The rotor core of a small servo motor is a 45 mm stack of ninety such sheets, pressed on a shaft seat of 22.05 js6; 270,000 are needed a year. A key 5 mm wide, its top 13 mm from the axis, backs up the press fit under 5.7 N m. Eight flat-bottomed magnets, 13 mm wide and 3 mm thick, are glued round the outside, the first centred over the key. A 0.3 mm band goes over them, and the finished rotor measures 42 mm. Speed reaches 5,000 rpm.

Working inward from 42 mm, the band and magnets leave flats 17.7 mm from the axis: 21 - 0.3 - 3. Between the flats, ribs 0.6 mm high leave seats 13.1 mm wide, so each magnet finds its place before the glue sets.

The sheet is stamped from 0.5 mm M400-50A coated with bonding varnish; ninety make the stack. The 22 mm bore is held to ±0.03 mm, which keeps it 0.013 to 0.087 mm tight on the shaft at all limits. The keyway is 5.1 mm wide and reaches 13.4 mm, so the key drives on its sides and never lifts the core. Its corners have a 0.4 mm radius.

Four 3 mm holes at 14.3 mm radius serve as pilots in the die and line the sheets up for bonding.

The part in CadQuery (millimetres):

```python
"""Rotor sheet."""

import math
import cadquery as cq

SHEET_T = 0.5
POLES = 8
ROTOR_D = 42
BAND_T = 0.3
MAGNET_T = 3
MAGNET_W = 13
RIB_H = 0.6
CORE_SEAT_D = 22
RING_PRESS = 0.05
CORE_PRESS = 0.05
STACK_PIN_R = 14.3
STACK_PIN_D = 3
CORE_BORE = CORE_SEAT_D + RING_PRESS - CORE_PRESS
CORE_KEYWAY_TO = 13.4
CORE_KEYWAY_PLAY = 0.1
CORE_KEYWAY_R = 0.4
CORE_FLAT = ROTOR_D / 2 - BAND_T - MAGNET_T
KEY_W = 5


def polar(r, angle):
    return r * math.cos(math.radians(angle)), r * math.sin(math.radians(angle))


def turned(point, angle):
    x, y = point
    return polar(math.hypot(x, y), math.degrees(math.atan2(y, x)) + angle)


DIAGONALS = (45, 135, 225, 315)
STACK_PINS = [polar(STACK_PIN_R, a) for a in DIAGONALS]
MAGNET_SEAT = MAGNET_W / 2 + 0.05
ROTOR_OUTLINE = [turned(p, k * 360 / POLES) for k in range(POLES)
                 for p in ((CORE_FLAT + RIB_H, -MAGNET_SEAT), (CORE_FLAT, -MAGNET_SEAT), (CORE_FLAT, MAGNET_SEAT), (CORE_FLAT + RIB_H, MAGNET_SEAT))]

keyway = (
    cq.Workplane("XY")
    .box(CORE_KEYWAY_TO, KEY_W + CORE_KEYWAY_PLAY, SHEET_T, centered=(False, True, False))
    .edges("|Z")
    .fillet(CORE_KEYWAY_R)
)

sheet = (
    cq.Workplane("XY")
    .polyline(ROTOR_OUTLINE)
    .close()
    .extrude(SHEET_T)
    .faces(">Z")
    .workplane(origin=(0, 0, 0))
    .hole(CORE_BORE)
    .pushPoints(STACK_PINS)
    .hole(STACK_PIN_D)
    .cut(keyway)
)

result = sheet
```
